When a 0.92 kg quadcopter lands nose-down on grass or concrete, something must take the scrape and up to 90 N in place of its floor plate. That plate is 2.5 mm thick and 36 mm wide at its straight front edge, with its underside 3.5 mm above the ground; two M3 screws pass up through it 4.5 mm behind the edge and 14.5 mm each side of the centreline, with button heads 5.7 mm across and 1.65 mm high. Two camera plates stand on it with 23 mm between them, and 1,200 are wanted a year.

It has to give under a blow and resist abrasion, so I mould it in TPU. The parting lies in the face against the plate, which keeps the mould to two plain halves.

A 1.5 mm floor lies under the plate's front and shares the two screws that are already there. Between them a skid goes down another 1.7 mm, just past the 1.65 mm screw heads, and ends 0.3 mm above the ground. Its sides lean 25° from the vertical so that it catches less on edges. The lower face is about 17.4 × 6.4 mm, so 90 N presses with roughly 0.8 MPa.

A lip rises 5 mm in front of the plate, twice the plate's thickness, and covers the middle of its cut edge. It is 19 mm wide, which leaves 2 mm to each camera plate. The soft floor sits under the screw heads, so these screws need thread lock.

The model, in CadQuery:

```python
"""Bumper. A skid under the nose, with a lip in front of the floor plate's edge.
z = 0 is the ground and x = 0 the centreline; the nose points to -y, and the plate's front edge lies at y = -81."""

import cadquery as cq

ARM_Z = 6
PLATE_T = 2.5
BOTTOM_Z = ARM_Z - PLATE_T
POST_X = 14.5
CHIN_SCREW = (POST_X, -76.5)
M3_CLEAR = 3.2
PLATE_FRONT = -81
DRAFT = 1.5
GUARD_PLAY = 0.15
FOOT_SLOPE = 25
BUMPER_EDGE = [(18, -72.5), (18, -81), (11, -84)]
BUMPER_REAR_R, BUMPER_FRONT_R = 2, 3
BUMPER_FLOOR, BUMPER_SKID, BUMPER_SKID_L, BUMPER_LIP, BUMPER_LIP_HALF = 1.5, 1.7, 8, 5, 9.5


def about_y(half):
    return [*half, *((-x, y) for x, y in reversed(half))]


def pairs(*places):
    """Each place and its twin on the -x side."""
    return [(side * x, y) for x, y in places for side in (1, -1)]


def rounded(width, height, radius):
    return cq.Sketch().rect(width, height).vertices().fillet(radius)


front, plate = BUMPER_EDGE[-1][1], PLATE_FRONT - GUARD_PLAY

floor = (
    cq.Workplane("XY", origin=(0, 0, BOTTOM_Z))
    .polyline(about_y(BUMPER_EDGE))
    .close()
    .extrude(-BUMPER_FLOOR)
    .edges("|Z and (not >Y)")
    .fillet(BUMPER_FRONT_R)
    .edges("|Z and >Y")
    .fillet(BUMPER_REAR_R)
)
skid = (
    cq.Workplane("XY", origin=(0, front + 0.5 + BUMPER_SKID_L / 2, BOTTOM_Z - BUMPER_FLOOR))
    .placeSketch(rounded(2 * BUMPER_LIP_HALF, BUMPER_SKID_L, 2))
    .extrude(-BUMPER_SKID, taper=FOOT_SLOPE)
)
lip = (
    cq.Workplane("XY", origin=(0, (front + plate) / 2, BOTTOM_Z))
    .placeSketch(rounded(2 * BUMPER_LIP_HALF, plate - front - 0.2, 1))
    .extrude(BUMPER_LIP, taper=DRAFT)
)
screws = (
    cq.Workplane("XY")
    .pushPoints(pairs(CHIN_SCREW))
    .circle(M3_CLEAR / 2)
    .extrude(BOTTOM_Z + BUMPER_LIP)
)

result = floor.union(skid).union(lip).cut(screws)
```
